- What it is: the back of a toy robot's body, removed with a screwdriver for service. It carries the loudspeaker.
- Datum: desk level and the body's upright axis. The front half meets it on the plane through that axis.
- Front half: egg-shaped, 109 mm across at 51.5 mm up. Four 5 mm posts for 2.3 mm screws end 16 mm ahead of the plane (±39.5 mm, 32 mm up) and 21.5 mm ahead (±17 mm, 90 mm up).
- Held in the seam: two shoulder necks 22 mm across (axes 30° above level, 42.5 mm out, 83.5 mm up), the head's neck 15.9 mm wide (99.4 mm up), a floor of 43.1 mm radius (19.6 to 21.4 mm up).
- Speaker: 28 mm across, facing backward, its rim 47.5 mm behind the axis and 58 mm up. Its clamp plate lies 42 mm behind the axis, with screw holes 20 mm to each side.
- Small fingers must not reach the speaker's cone.
- 100,000 a year; no slides in the mould.

The back is a plain ABS shell with a 1.6 mm wall, 2.4 mm round the shoulders, moulded along the direction in which it comes off. Screw wells, speaker seat and sound holes all point that way, so nothing needs a slide.

The front's posts end ahead of the seam, so four tubes reach forward across it and 1 mm over each post. That lines up the halves before the screws bite. Each well is 5.6 mm wide for the screwdriver and leaves 2 mm of plastic under the screw's head. A rebate along the lower seam takes a lip of the front half.

The speaker's rim lies on a ring, centred by four ribs, and two 5 mm posts take the clamp's screws. Behind the cone are 37 holes of 2.3 mm, 154 mm² in all. They are too narrow for a child's finger.

CAD program (build123d, mm):

```python
"""Torso rear."""

from math import radians, tan
from build123d import *

WALL = 1.6
DRAFT, FINE_DRAFT = 1.0, 0.6  # walls; long posts and bores
PILOT_D, PILOT_L, CLEAR_D, BOSS_D, WELL_D = 1.8, 7.4, 2.6, 5, 5.6
SCREW_SEAT = 2  # plastic under the head of a shell screw
FLOOR_Z, FLOOR_TOP, FLOOR_R, LEDGE_R = 19.6, 21.4, 43.1, 41
EGG_R, EGG_OFFSET, EGG_Z = 63, 8.5, 51.5  # the side is one arc, its centre beyond the axis
TORSO_Z, TORSO_TOP = 18, 101.6
SADDLE = (16, 21, 2.2)  # the head's seat: half widths of floor and rim, depth
NECK_W = 16
NECK_DEEP = 8
TORSO_SCREWS = [(-39.5, 32, 16), (39.5, 32, 16), (-17, 90, 21.5), (17, 90, 21.5)]  # x, z, post ahead of the seam
SPEAKER_D, SPEAKER_Y, SPEAKER_Z, CLAMP_X, CLAMP_Y = 28, 47.5, 58, 20, 42
SPEAKER_RIM = 1.1
GRILLE_D, GRILLE_PITCH = 2.3, 3.5
SHOULDER_X, SHOULDER_Z, SHOULDER_TILT = 42.5, 83.5, 30
COLLAR_T = 1.4
COLLAR_L = 5.2
COLLAR_NECK = 22
COLLAR_FLATS = 21
COLLAR_FLANGE = 28
SHOULDER_PAD = 0.8  # the torso's wall is so much thicker round the flange
LEFT_AT = Pos(SHOULDER_X, 0, SHOULDER_Z) * Rot(0, 90 - SHOULDER_TILT, 0)
RIGHT_AT = Rot(0, 0, 180) * LEFT_AT
SPEAKER_AT = Pos(0, SPEAKER_Y, SPEAKER_Z) * Rot(-90, 0, 180)
FRONT, REAR = -1, 1


def seam(side):
    """The plane between the shells: x across, y up, z into the front or the rear."""
    return Plane((0, 0, 0), (-side, 0, 0), (0, side, 0))


def turned(points):
    """A solid of revolution about z through (radius, z) points."""
    return Solid.revolve(Face(Wire.make_polygon([(0, r, z) for r, z in points])), 360, Axis.Z)


def post(at, root, tip, d, draft=FINE_DRAFT):
    """A round post or core pin along z, d across at its tip and wider toward its root."""
    d_root = d + 2 * abs(tip - root) * tan(radians(draft))
    return Pos(*at[:2]) * turned([(0, root), (d_root / 2, root), (d / 2, tip), (0, tip)])


def pin(at, z0, z1, d):
    return Solid.make_cylinder(d / 2, abs(z1 - z0), Plane((at[0], at[1], min(z0, z1))))


def pilot(at, mouth, floor, d=PILOT_D):
    """The hole for a thread-forming screw, drafted from its mouth."""
    return post(at, mouth, floor, d + 0.08 - 2 * abs(floor - mouth) * tan(radians(FINE_DRAFT)))


def block(at, root, tip, length, width, corner=0.0, draft=DRAFT):
    """A drafted rib or pocket along z, of these sizes at its tip."""
    grow = abs(tip - root) * tan(radians(draft))
    with BuildPart() as body:
        for z, more in ((root, grow), (tip, 0)):
            with BuildSketch(Plane((at[0], at[1], z))):
                if corner:
                    RectangleRounded(length + 2 * more, width + 2 * more, corner + more)
                else:
                    Rectangle(length + 2 * more, width + 2 * more)
        loft(ruled=True)
    return body.part.solid()


def beyond(plane):
    """All that lies on the side to which the plane looks."""
    return plane * Solid.make_box(500, 500, 250, Plane((-250, -250, 0)))


def mirrored(points):
    return [(-x, y) for x, y in points]


def shell_wells(screws, inside):
    """The rear shell's tubes, which reach over the seam onto the posts, and the wells and holes in them."""
    tubes = [(seam(REAR) * post(at, 50, -at[2] - 1, WELL_D + 2.1)) & inside for at in screws]
    holes = [post(at, 55, SCREW_SEAT - at[2], WELL_D) for at in screws]
    holes += [pin(at, -at[2], 0, CLEAR_D) for at in screws] + [post(at, -at[2] - 1.1, -at[2], BOSS_D + 0.15, 8) for at in screws]
    return tubes, [seam(REAR) * hole for hole in holes]


def lap(body, z0, z1, side):
    """The front shell's lip between two heights, or the rear shell's rebate for it."""
    if side == FRONT:
        return (body(0.02 - WALL / 2) - body(0.02 - WALL)) & Solid.make_box(140, 1.7, z1 - z0, Plane((-70, -0.5, z0)))
    return body(0.08 - WALL / 2) & Solid.make_box(140, 2.4, z1 - z0 + 0.6, Plane((-70, -1, z0 - 0.3)))


def saddle(lift, side, lean):
    """All above the head's seat on the torso, lifted; lean 1 rises away from the seam, -1 falls."""
    floor, rim, depth = SADDLE
    half = [(floor, TORSO_TOP - depth + lift), (rim, TORSO_TOP + lift), (70, TORSO_TOP + lift), (70, 220)]
    slope = lean * tan(radians(FINE_DRAFT))
    outline = Face(Wire.make_polygon([(x, -2 * side, z - 2 * slope) for x, z in half + mirrored(half)[::-1]]))
    return Solid.extrude(outline, (0, 70 * side, 70 * slope))


def arc_body(centre, radius, start, sweep):
    """A solid of revolution about z whose side is one arc."""
    with BuildPart() as body:
        with BuildSketch(Plane.YZ):
            with BuildLine():
                side = CenterArc(centre, radius, start, sweep)
                Polyline(side @ 1, (0, (side @ 1).Y), (0, (side @ 0).Y), side @ 0)
            make_face()
        revolve(axis=Axis.Z)
    return body.part.solid()


def egg(grow=0.0):
    """The torso's skin, moved out by grow."""
    return arc_body((-EGG_OFFSET, EGG_Z), EGG_R + grow, -40, 100)


SHOULDER_FLAT = -COLLAR_T - 0.1


def shoulder_flat(inset, side):
    """All outside the left shoulder's flat, inset; it leans in from the seam."""
    return beyond(Plane(LEFT_AT * Pos(0, 0, SHOULDER_FLAT - inset) * Rot(-side * FINE_DRAFT, 0, 0)))


def torso_body(inset, side):
    """One side of the torso with its top and its shoulder flats, inset."""
    flat = shoulder_flat(inset, side)
    return egg(-inset).cut(saddle(-inset, side, -1), flat, flat.mirror(Plane.YZ), beyond(seam(-side).offset(1 if inset else 0)))


def neck(side, wide, deep, z0, z1, root=0):
    return seam(side) * block((0, (z0 + z1) / 2), root, deep, wide, z1 - z0, draft=FINE_DRAFT)


NECK_TOP = TORSO_TOP - SADDLE[2]


def collar_neck(z0, z1, grow):
    """The collar's neck, with two flats that clock it in the seam."""
    return pin((0, 0), z0, z1, COLLAR_NECK + 2 * grow) & Solid.make_box(COLLAR_FLATS + 2 * grow, 30, 30, Plane((-COLLAR_FLATS / 2 - grow, -15, -15)))


def torso_half(side):
    with BuildPart() as half:
        add(torso_body(0, side))
        lip = turned([(LEDGE_R, 10), (60, 10), (60, FLOOR_Z), (FLOOR_R + 0.4, FLOOR_Z - 0.1), (LEDGE_R, FLOOR_Z - 0.4)])
        rib = turned([(LEDGE_R + 0.4, FLOOR_TOP + 0.4), (FLOOR_R + 1.6, FLOOR_TOP + 0.02), (50, FLOOR_TOP), (50, FLOOR_TOP + 2.6), (LEDGE_R + 0.4, FLOOR_TOP + 1.4)])
        pad = shoulder_flat(WALL + SHOULDER_PAD, side) - LEFT_AT * pin((0, 0), -COLLAR_L, 0, COLLAR_FLANGE + 0.5)
        add(torso_body(WALL, side).cut(lip, rib, pad, pad.mirror(Plane.YZ)), mode=Mode.SUBTRACT)  # the floor's groove lies between lip and rib
        add(turned([(0, 0), (50, 0), (50, TORSO_Z + 0.55), (38, TORSO_Z - 0.4), (0, TORSO_Z - 0.4)]), mode=Mode.SUBTRACT)
        add([at * collar_neck(-COLLAR_L, 0, 0.05) for at in (LEFT_AT, RIGHT_AT)], mode=Mode.SUBTRACT)
        add(neck(side, NECK_W + 0.1, NECK_DEEP + 0.1, NECK_TOP - 4, NECK_TOP + 1), mode=Mode.SUBTRACT)
    return half.part


CLAMP_SCREWS, CLAMP_Z = [(-CLAMP_X, 0), (CLAMP_X, 0)], CLAMP_Y - SPEAKER_Y

with BuildPart() as shell:
    add(torso_half(REAR))
    add(lap(egg, 25, 61, REAR), mode=Mode.SUBTRACT)
    tubes, holes = shell_wells(TORSO_SCREWS, egg(-WALL / 2))
    add(tubes)
    seat = [post((0, 0), 8, 0, SPEAKER_D) - post((0, 0), 0, 8, SPEAKER_D - 2.6)]
    seat += [Rot(0, 0, turn) * block((SPEAKER_D / 2 + 1.1, 0), 8, 0.1 - SPEAKER_RIM, 2, 1.1, draft=FINE_DRAFT).fuse(block((SPEAKER_D / 2, 0), 8, 0.2, 1.2, 1.1, draft=FINE_DRAFT)) for turn in range(45, 360, 90)]  # ribs that centre the speaker
    add([(SPEAKER_AT * rib) & egg(-WALL / 2) for rib in seat + [post(at, 8, CLAMP_Z, BOSS_D) for at in CLAMP_SCREWS]])
    holes += [SPEAKER_AT * pilot(at, CLAMP_Z, CLAMP_Z + PILOT_L - 0.4) for at in CLAMP_SCREWS]
    for ring in range(4):  # sound holes
        count = max(6 * ring, 1)
        holes += [SPEAKER_AT * Rot(0, 0, 360 * k / count) * pin((ring * GRILLE_PITCH, 0), 0.5, 9, GRILLE_D) for k in range(count)]
    add(holes, mode=Mode.SUBTRACT)

result = shell.part
```
